- Lift-up roof over one of two bins in an outdoor squirrel feeder. 10,000 a year, two per feeder.
- A squirrel lifts it with its nose: at most 0.7 N at the front edge. It must fall shut from every position, even with the feeder leaning back 20°.
- Datum: middle of the hinge pin; x to the side, y back, z up.
- Hinge: 35 mm long, opens 81° from shut. Its 1 mm leaf lies on the lid, its underside 2 mm from the pin's axis, with holes 9 mm from the pin at x = ±12.5 for 3 × 12 mm screws.
- Back board: plumb face at y = 2.
- The shut lid rests on the front corners of a wall and a divider, at y = -106, z = -27.3. Their tops rise 5° to the rear, and the lid may touch only in front.
- The wall's outer face is 56.75 mm from the datum; the divider's middle is 58.25 mm away on the other side. The second lid begins beyond that middle.
- Wood parts around it range from 8 to 20% moisture.

Weight is the first question, as a nose must lift this part and gravity must shut it.

- It is a pine board, 113.5 × 118 × 15 mm, about 0.1 kg. The centre of gravity is 57 mm in front of the pin and the front edge 115 mm, so it lifts with 0.98 × 57 / 115 = 0.5 N.
- Fully open, that centre is 23 mm in front of the pin and 54 mm above it, so its weight pulls the lid shut up to a lean of 23°. At 20° little is left to overcome friction in the hinge, which has to be tested.
- With 15 mm of thickness it lies at 5.5° on the front corners, and its heel stands about 0.9 mm clear.
- The rear edge is bevelled by the same 5.5°, so it stands plumb, 0.3 mm from the back board, and swings away from it.
- The front edge overhangs the walls by 8 mm at its underside, for nose and rain.
- The grain runs down the slope, so the width swells. The 3 mm left between two lids takes 2.6%. Flat-sawn pine swells about 0.3% for each 1% of moisture: 2.4%, or 2.7 mm, from 12 to 20%, but 3.6%, or 4.1 mm, from 8 to 20%, and then the lids jam against each other. So they must be sawn at 12% moisture or more.

It is sawn with a tilted blade. Two pilots, 11.5 mm deep, are drilled in a jig.

The model, in CadQuery:

```python
"""Lid. Grain down the slope, rear edge bevelled to stand plumb. Origin: on its top, under the hinge's middle."""

from math import radians, tan
import cadquery as cq

BOARD = 15
WIDTH = 230
SLOPE = 5  # of the walls' tops
LID_SLOPE = SLOPE + 0.5  # a lid rests on the walls' front corners; its heel stays clear as the back board shrinks
LID_GAP = 3  # between the lids, over the middle of the divider: room for both to swell in the rain
LID_W = (WIDTH - LID_GAP) / 2
LID_L = 118
LID_TAIL = 1.5  # the lid's top ends so far behind the hinge pin, just clear of the back board
LID_HOLE_OUT = 9
LID_HINGE_HOLES = [(u, LID_HOLE_OUT) for u in (-12.5, 12.5)]
HINGE_PILOT_D, HINGE_PILOT_DEPTH = 2, 11.5

nose, heel = LID_TAIL - LID_L, LID_TAIL - BOARD * tan(radians(LID_SLOPE))
lid = (
    cq.Workplane("YZ")
    .polyline([(nose, -BOARD), (heel, -BOARD), (LID_TAIL, 0), (nose, 0)])
    .close()
    .extrude(LID_W / 2, both=True)
    .faces(">Z")
    .workplane(origin=(0, 0, 0))
    .pushPoints([(u, -v) for u, v in LID_HINGE_HOLES])
    .hole(HINGE_PILOT_D, HINGE_PILOT_DEPTH)
)

result = lid
```
